One forearm for a research robot, the same piece left and right; two a year. x runs from the elbow axis to the wrist, y backward, z sideways along the elbow axis.

- Elbow: a bracket's flat web, 28 mm wide, lies 31 mm from the elbow axis, its normal leaning 28 degrees from x toward the back. It has four M3 screws, ±16 mm along z and ±8 mm across.
- Wrist: two side plates, 4 mm thick, inner faces at z = ±20, each with M3 screws at (164, 20) and (150, 30). The corners of their outline, rounded by 3 mm, are (208, -8), (208, 33), (160, 40), (140, 40), (140, 28) and (180, -2). The wrist servo between them begins at x = 174.
- An 8 mm cable passes from front to back about halfway; its plugs are 12.4 x 4 mm.
- The elbow can give 10 N m at stall.
- It should be light, and look like a smooth bone.

Light, smooth and needed twice: a hollow shell printed in nylon powder. The wall is 3 mm between x = 50 and 136, and the ends stay solid for the screws. A 12 mm bore from the wrist end lets the loose powder out.

The elbow end is cut flat to the bracket's 28 degree lean. At stall, 10 N m levers the joint about the web's edge, 22 mm from the far pair of screws, so each of those pulls about 230 N. Threads cut in nylon would creep and wear under that, so brass M3 inserts are melted into 7 mm deep holes, here and in the flanks.

The wrist plates lie in pockets cut down to z = ±20, which puts their outer faces at ±24, inside the shell's widest there, ±26 narrowing to ±25. Only their back edges stand out near the wrist end, where the shell rounds off, by up to 3 mm at x = 174. The body ends there, where the servo begins. The cable goes through a slanted slot of 16 x 9 mm, wide enough for its plugs, with a thicker pad inside behind the lip it slides on. A shallow groove down the front is there for looks.

The model, in build123d:

```python
"""Forearm. A hollow bone from the elbow bracket to the wrist cheeks, which lie in its flanks. A shallow groove runs down its front to the wrist."""

import math
from bisect import bisect
from itertools import accumulate
from build123d import *

UP = (0, 0, 1)
RIGHT = (-1, 0, 0)
BACK = (0, 1, 0)
SIDES = (-1, 1)
INSERT_D = 4
INSERT_HOLE = 7


def pm(size, about=0):
    """The two places that lie size to each side of about."""
    return about - size, about + size


def grid(xs, ys, zs):
    """Every point whose coordinates come from the three lists; a single number stands for a list of one."""
    xs, ys, zs = (v if isinstance(v, (tuple, list)) else (v,) for v in (xs, ys, zs))
    return [(x, y, z) for x in xs for y in ys for z in zs]


def polar(radius, degrees):
    return radius * math.cos(math.radians(degrees)), radius * math.sin(math.radians(degrees))


SERVOS = {
    "large": dict(w=40, nose=14, tail=51, t=46, horn=28, circle=22, used=(45, 135, 225, 315), thread=2.5, hole_x=15, hole_y=(-26, -42)),
    "medium": dict(w=40, nose=13, tail=48, t=41, horn=28, circle=22, used=(45, 135, 225, 315), thread=2.5, hole_x=15, hole_y=(-26, -42)),
    "small": dict(w=36, nose=11, tail=39, t=36, horn=22, circle=16, used=(270, 0, 90, 180), thread=2, hole_x=13, hole_y=(-20, -32)),
}
LARGE, MEDIUM, SMALL = SERVOS.values()
BRACKET_T = 3
BRACKET_REACH = 28
BRACKET_SCREW = (8, 16)
BRACKET_BACK = BRACKET_REACH + BRACKET_T
PLUG_WAY = (16, 9)
WRIST_OFF = 12
FOREARM_LEAN = 28
LINK_WALL = 3
DRAIN_D = 12
FOREARM_ROWS = [(8, 2, 40, -25, 25, 4), (26, -6, 50, -27, 27, 4), (40, -5, 57, -28, 28, 3.6), (60, 6, 60, -27, 27, 3), (86, 10, 59, -26, 26, 2.7), (116, 8, 56, -25, 25, 2.7),
                (142, -1, 51, -26, 26, 3.4), (160, -8, 46, -26, 26, 4.2), (174, -10, 41, -25, 25, 4.6)]
FOREARM_SLOT_AT = (102, 36, 0)
FOREARM_SLOT_LEAN = 37
FOREARM_SLOT_PAD = (45, 68), (0, 19)  # inside the forearm, behind the slot's lip on which the cable slides
GROOVE, GROOVE_DEPTH = [(132, 0, 0.6), (160, -4, 20), (178, -4), (178, 4), (160, 4, 20)], 1.5
CHEEK_SCREWS = [(164, 20), (150, 30)]
CHEEK = [(208, -8), (208, 33), (160, 40), (140, 40), (140, 28), (180, -2)]


def span(x, y, z, mode=Mode.ADD):
    """A box between two limits on each axis."""
    with Locations((sum(x) / 2, sum(y) / 2, sum(z) / 2)):
        Box(abs(x[1] - x[0]), abs(y[1] - y[0]), abs(z[1] - z[0]), mode=mode)


def rods(d, length, way, points, mode=Mode.ADD):
    """Cylinders that start at the points and run along way."""
    with Locations(*[Plane(p, z_dir=way).location for p in points]):
        Cylinder(d / 2, length, align=(Align.CENTER, Align.CENTER, Align.MIN), mode=mode)


def holes(d, depth, way, points):
    rods(d, depth, way, points, Mode.SUBTRACT)


def moved(points, x=0, y=0, z=0):
    return [(p[0] + x, p[1] + y, (p[2] if len(p) > 2 else 0) + z) for p in points]


def profile(points, radius=0):
    """A polygon's face; a corner is rounded by its third number, or else by radius."""
    corners = [Vector(p[0], p[1]) for p in points]
    ends, edges = [], []
    for k, (p, here) in enumerate(zip(points, corners)):
        r = p[2] if len(p) > 2 else radius
        a, b = (corners[k - 1] - here).normalized(), (corners[(k + 1) % len(corners)] - here).normalized()
        half = math.radians(a.get_angle(b)) / 2
        ends.append((here + a * r / math.tan(half), here + (a + b).normalized() * (r / math.sin(half) - r), here + b * r / math.tan(half)))
    for k, (start, middle, end) in enumerate(ends):
        if (ends[k - 1][2] - start).length > 1e-6:
            edges.append(Edge.make_line(ends[k - 1][2], start))
        if (end - start).length > 1e-6:
            edges.append(Edge.make_three_point_arc(start, middle, end))
    face = Face(Wire(edges))
    return face if face.normal_at().Z > 0 else -face


def oblong(x, y, radius=0):
    return profile([(x[0], y[0]), (x[1], y[0]), (x[1], y[1]), (x[0], y[1])], radius)


def beside(points, by, closed=False):
    """The corners of the line that runs by to the left of the given one."""
    line = [Vector(*p[:2]) for p in points]
    normals = [Vector(a.Y - b.Y, b.X - a.X).normalized() for a, b in zip(line, line[1:] + line[:1])]
    pairs = [(normals[k - 1], normals[k]) for k in range(len(line))]
    if not closed:
        pairs[0], pairs[-1] = (normals[0], normals[0]), (normals[-2], normals[-2])
    return [tuple(p + (a + b) * (by / (1 + a.dot(b))))[:2] for p, (a, b) in zip(line, pairs)]


def slab(face, plane, limits, mode=Mode.ADD):
    """Extrudes a face that is drawn in "XY", "YZ" or "XZ" between two limits on the third axis."""
    low, high = sorted(limits)
    at = {"XY": Plane.XY.offset(low), "YZ": Plane.YZ.offset(low), "XZ": Plane.XZ.offset(-high)}[plane]
    extrude(at * face, amount=high - low, dir=at.z_dir, mode=mode)


def frame(origin, y, z):
    """The place of a servo or bracket: z is the hinge's axis, y points to the servo's nose or the bracket's web."""
    return Plane(origin, x_dir=Vector(y).cross(Vector(z)), z_dir=z).location


def section(x, y0, y1, z0, z1, n, mid, side):
    """The outline across X at x. n is 2 for an ellipse and 6 for nearly a square; side 1 gives only what lies above mid."""
    y, half, edges = (y0 + y1) / 2, (y1 - y0) / 2, []
    for high in (z1 - mid, z0 - mid):
        turns = [k * math.pi / 400 for k in range(401)]
        rise = [abs(math.sin(t)) ** (2 / n) if 0 < k < 400 else 0 for k, t in enumerate(turns)]
        fine = [Vector(x, y + half * math.copysign(abs(math.cos(t)) ** (2 / n), math.cos(t)), mid + high * r) for t, r in zip(turns, rise)]
        run = [0, *accumulate((b - a).length for a, b in zip(fine, fine[1:]))]
        spots = [(bisect(run, s := run[-1] * k / 12) - 1, s) for k in range(1, 12)]
        points = [fine[0], *(fine[i] + (fine[i + 1] - fine[i]) * ((s - run[i]) / (run[i + 1] - run[i])) for i, s in spots), fine[-1]]
        ways = [Vector(0, 0, way * high).normalized() * (run[-1] / 12) for way in (1, -1)]
        edges.append(Edge.make_spline(points, ways, parameters=list(range(13)), scale=False))
    return Wire([edges[0], Edge.make_line((x, y0, mid), (x, y1, mid))] if side else edges)


def even(rows, count=18):
    """Rows at even steps, on curves that pass through the given ones and never overshoot them."""
    steps = [math.hypot(b[0] - a[0], max(abs(v - u) for u, v in zip(a[1:5], b[1:5]))) for a, b in zip(rows, rows[1:])]
    rates = [[(v - u) / h for u, v in zip(a, b)] for a, b, h in zip(rows, rows[1:], steps)]
    slopes = [rates[0], *([2 * p * q / (p + q) if p * q > 0 else 0 for p, q in zip(a, b)] for a, b in zip(rates, rates[1:])), rates[-1]]
    out = []
    for i in range(count):
        s, k = i * sum(steps) / (count - 1), 0
        while k < len(steps) - 1 and s > steps[k]:
            s, k = s - steps[k], k + 1
        t, h = s / steps[k], steps[k]
        out.append([(1 + 2 * t) * (1 - t) ** 2 * a + t * (1 - t) ** 2 * h * p + t * t * (3 - 2 * t) * b + t * t * (t - 1) * h * q for a, b, p, q in zip(rows[k], rows[k + 1], slopes[k], slopes[k + 1])])
    return out


def body(rows, wall=0, between=None, side=0, at=Plane.XY):
    """A smooth solid along X through rows (x, y0, y1, z0, z1, n). With wall it is the room inside, kept between two places on X."""
    def slope(k, i):
        a, b = rows[max(k - 1, 0)], rows[min(k + 1, len(rows) - 1)]
        return (b[i] - a[i]) / (b[0] - a[0])

    rooms = [(r[0], *(r[i] + wall * math.hypot(1, slope(k, i)) * (1 if i % 2 else -1) for i in range(1, 5)), r[5], (r[3] + r[4]) / 2 - side * bool(wall)) for k, r in enumerate(rows)]
    solid = Solid.make_loft([at * section(*r, side) for r in even(rooms)])
    return solid & at * Pos(sum(between) / 2, 0, 0) * Solid.make_box(between[1] - between[0], 400, 400, Plane(((between[0] - between[1]) / 2, -200, -200))) if between else solid


def web_screws(y, off=0):
    return grid(pm(BRACKET_SCREW[0]), y, pm(BRACKET_SCREW[1], off))


ELBOW_BRACKET = frame((0, 0, 0), (*polar(1, FOREARM_LEAN), 0), UP)
FOREARM_SLOT = Pos(*FOREARM_SLOT_AT) * Rot(0, 0, FOREARM_SLOT_LEAN)

flank = MEDIUM["w"] / 2
with BuildPart() as groove:
    slab(profile(GROOVE), "XZ", pm(20))
    add(body(FOREARM_ROWS, GROOVE_DEPTH), mode=Mode.SUBTRACT)
with BuildPart() as room:
    add(body(FOREARM_ROWS, LINK_WALL, (50, 136)))
    span(*FOREARM_SLOT_PAD, pm(PLUG_WAY[0] / 2 + LINK_WALL), Mode.SUBTRACT)
with BuildPart() as arm:
    add(body(FOREARM_ROWS))
    add(groove.part, mode=Mode.SUBTRACT)
    add(room.part, mode=Mode.SUBTRACT)
    with Locations(ELBOW_BRACKET):
        span(pm(80), (-60, BRACKET_BACK), pm(60), Mode.SUBTRACT)
        holes(INSERT_D, INSERT_HOLE, BACK, web_screws(BRACKET_BACK))
    for s in SIDES:
        slab(profile(beside(CHEEK, -0.4, closed=True), 3), "XY", (s * flank, s * 2 * flank), Mode.SUBTRACT)
        holes(INSERT_D, INSERT_HOLE, (0, 0, -s), moved(CHEEK_SCREWS, z=s * flank))
    holes(DRAIN_D, 46, RIGHT, [(FOREARM_ROWS[-1][0], WRIST_OFF + 6, 0)])  # drains the powder
    way = oblong(pm(PLUG_WAY[1] / 2), pm(PLUG_WAY[0] / 2), 4)  # slanting from front to back, for the cable and its plugs
    extrude(FOREARM_SLOT * Plane.YZ.location * way, amount=80, both=True, mode=Mode.SUBTRACT)

result = arm.part
```
